A model-sized car steers on two knuckles. Each turns between the car's floor and an upper support, which is the part wanted here.

Measured from the kingpin axis, with y pointing outboard:
- Two posts, 22 mm tall, stand at x ±7, y −17. Their tops are flat, 5.5 mm hexagons tapped M3, and the screw heads are 5.6 mm across. M3 screws hold their feet too, through 3.1 mm holes in the floor.
- The pivot is a shoulder screw in the knuckle: shoulder 3.5 mm across and 2.0 mm long under a 4.8 mm head. It must turn freely, with about 0.5 mm of end play. A like screw below turns in a 3.8 mm hole in the floor.
- The support decides how upright the kingpin stands: within 0.5°, the pivot's running play not counted.
- A stalled steering servo pushes the pivot sideways with about 100 N.
- The wheel's hollow side surrounds the pivot. Keep within 8 mm outboard of it.

Four thousand a year, for indoor use.

Three holes in one plane call for a flat plate. Laser cutting from 1.5 mm stainless 304 needs no tooling, and tumbling takes off the burr.

The thickness follows from the screw: a 2.0 mm shoulder less 1.5 mm leaves the 0.5 mm of end play. The pivot hole is 3.8 mm, 0.3 mm over the shoulder. At 100 N it bears 100 / (3.5 × 1.5) = 19 MPa, which is little for steel.

The post holes are only 3.1 mm, yet they alone do not keep the kingpin within 0.5°. They lie 14 mm apart and the pivot 17 mm from them, so their 0.1 mm of play lets the plate swing 0.1 × 17 / 14 = 0.12 mm at the pivot. The play at the posts' feet adds as much. The kingpin can lean 0.24 / 22, about 0.6°, which is 0.1° too much. Ordinary 3.4 mm clearance holes at both ends would allow 2.5°.

The post screws must therefore be tightened, top and bottom, with a 3.7 mm pin through the pivot holes of plate and floor. The pin must stand square on a foot 20 mm across, held flat against the floor's underside: a loose pin could lean over 3° in holes only 1.5 mm deep. The squared pin's 0.1 mm of play leaves 0.1 / 22, about 0.3°. Then the pin is drawn out, the knuckle slides in from outboard, and the shoulder screws follow.

The outline tapers from 21 mm at the posts to a blunt nose 4.2 mm beyond the pivot. At least 2.3 mm of metal stays round the pivot hole, and the screw heads lie fully on the plate.

The part in CadQuery (millimetres):

```python
"""Kingpin plate. Its origin is the kingpin; the posts lie toward -y."""

import cadquery as cq

SIDES = (-1, 1)  # left, right
M3_FIT = 3.1  # close holes, where the screws set the wheels' alignment
FLOOR_T = 1.5
KINGPIN_Y = 53
KINGPIN_D = 3.5
KINGPIN_HOLE = KINGPIN_D + 0.3
STEERING_POST_X = 7
STEERING_POST_Y = 36

reach = KINGPIN_Y - STEERING_POST_Y
plate = (
    cq.Workplane("XY")
    .polyline([(-10.5, -reach - 3.2), (10.5, -reach - 3.2), (10.5, -reach + 4), (3, 4.2), (-3, 4.2), (-10.5, -reach + 4)])
    .close()
    .extrude(FLOOR_T)
    .edges("|Z")
    .fillet(2.5)
    .faces(">Z")
    .workplane(origin=(0, 0, 0))
    .pushPoints([(e * STEERING_POST_X, -reach) for e in SIDES])
    .hole(M3_FIT)
    .pushPoints([(0, 0)])
    .hole(KINGPIN_HOLE)
)

result = plate
```
